- Gas-tight hot floor of the insulated plug under a furnace lid. Ammonia gas below, up to 650 °C and 4 kPa.
- Heights count from the lower edge of the plug's wall, x and y from the furnace's axis.
- Wall: a thin upright cylinder, 1066.2 mm in bore, that flexes as the floor grows.
- Fan: a 350 mm impeller reaches up to 50 mm; its 35 mm shaft rises through the centre. A 140 mm tube stands round the shaft above the floor.
- Insulation: starts at 109 mm, or at 69 mm beyond radius 340.
- Upright pipes to hold: 21.3 mm at (420, 0), 42.4 at (−456, 0), 13.5 at (350, −360), 25 at (−300, 0) and (240, −180).
- Three 20 mm studs on radius 300, at 30°, 150° and 270°, carry 17 kg.
- 25 a year.

A flat floor at the wall's edge would run into the impeller, which stands 50 mm higher. So the sheet is domed upward to a radius of 1700 mm. Its crown is at 90 mm, between the fan and the insulation.

The shape also suits the pressure. In the dome it causes 0.004 × 1700 / (2 × 4.76) = 0.7 MPa. A flat disc as thick would bend at 1.24 × 0.004 × (533 / 4.76)² = 62 MPa, which is much for steel at 650 °C. The sheet is 4.76 mm thick.

It is spun from 316 sheet, since 25 a year don't pay for a press tool. The holes for pipes and studs are bored afterwards: cut in the blank, they would be drawn out of shape. They are bored upright, as the pipes stand, with 0.3 mm of play for welding.

The rim is 1065.9 mm across, so the wall can be drawn up close to it. The 40 mm centre hole leaves 2.5 mm round the shaft.

CAD program (CadQuery, mm):

```python
"""Plug dome. z = 0 is the crown of its underside."""

import math
import cadquery as cq

T2 = 1.9
T5 = 4.76
FIT_UP = 0.3  # play on a cut, drawn or turned diameter that is welded
PLUG_D = 1070
DOME_R = 1700
DOME_T = T5
PLUG_T = T2
PLUG_BORE = PLUG_D - 2 * PLUG_T
PROBE_TUBE_D = 25
STUD_R = 300
STUD_D = 20
STUD_AZ = (30, 150, 270)
SHAFT_HOLE = 40
PIPE_D = 21.3
STANDPIPE_D = 42.4
EXHAUST_X = 420
DRIP_X = -456
SAMPLE_AT = (350, -360)
SAMPLE_D = 13.5
LOAD_PROBE_AT = (-300, 0)
RELIEF_AT = (240, -180)


def radial(azimuth):
    return math.cos(math.radians(azimuth)), math.sin(math.radians(azimuth))


def drill_at(body, d, places, z, depth):
    drills = cq.Workplane("XY", origin=(0, 0, z)).pushPoints(places).circle(d / 2).extrude(depth)
    return body.cut(drills)


STUDS = [(STUD_R * x, STUD_R * y) for x, y in map(radial, STUD_AZ)]
DOME_EYE, DOME_RIM = (math.degrees(math.asin(d / 2 / r)) for d, r in ((SHAFT_HOLE, DOME_R), (PLUG_BORE - FIT_UP, DOME_R + DOME_T)))  # degrees off the axis


def lid_passages(play):
    return [(PIPE_D + play, [(EXHAUST_X, 0)]), (STANDPIPE_D + play, [(DRIP_X, 0)]), (SAMPLE_D + play, [SAMPLE_AT]), (PROBE_TUBE_D + play, [LOAD_PROBE_AT, RELIEF_AT])]


def on_dome(r, off_axis):
    angle = math.radians(off_axis)
    return r * math.sin(angle), r * math.cos(angle) - DOME_R


DOME_MID = (DOME_EYE + DOME_RIM) / 2

result = (
    cq.Workplane("XZ")
    .moveTo(*on_dome(DOME_R, DOME_RIM))
    .threePointArc(on_dome(DOME_R, DOME_MID), on_dome(DOME_R, DOME_EYE))
    .lineTo(*on_dome(DOME_R + DOME_T, DOME_EYE))
    .threePointArc(on_dome(DOME_R + DOME_T, DOME_MID), on_dome(DOME_R + DOME_T, DOME_RIM))
    .close()
    .revolve(360, (0, 0, 0), (0, 1, 0))
)
for d, places in lid_passages(FIT_UP) + [(STUD_D + FIT_UP, STUDS)]:
    result = drill_at(result, d, places, -150, 170)
```
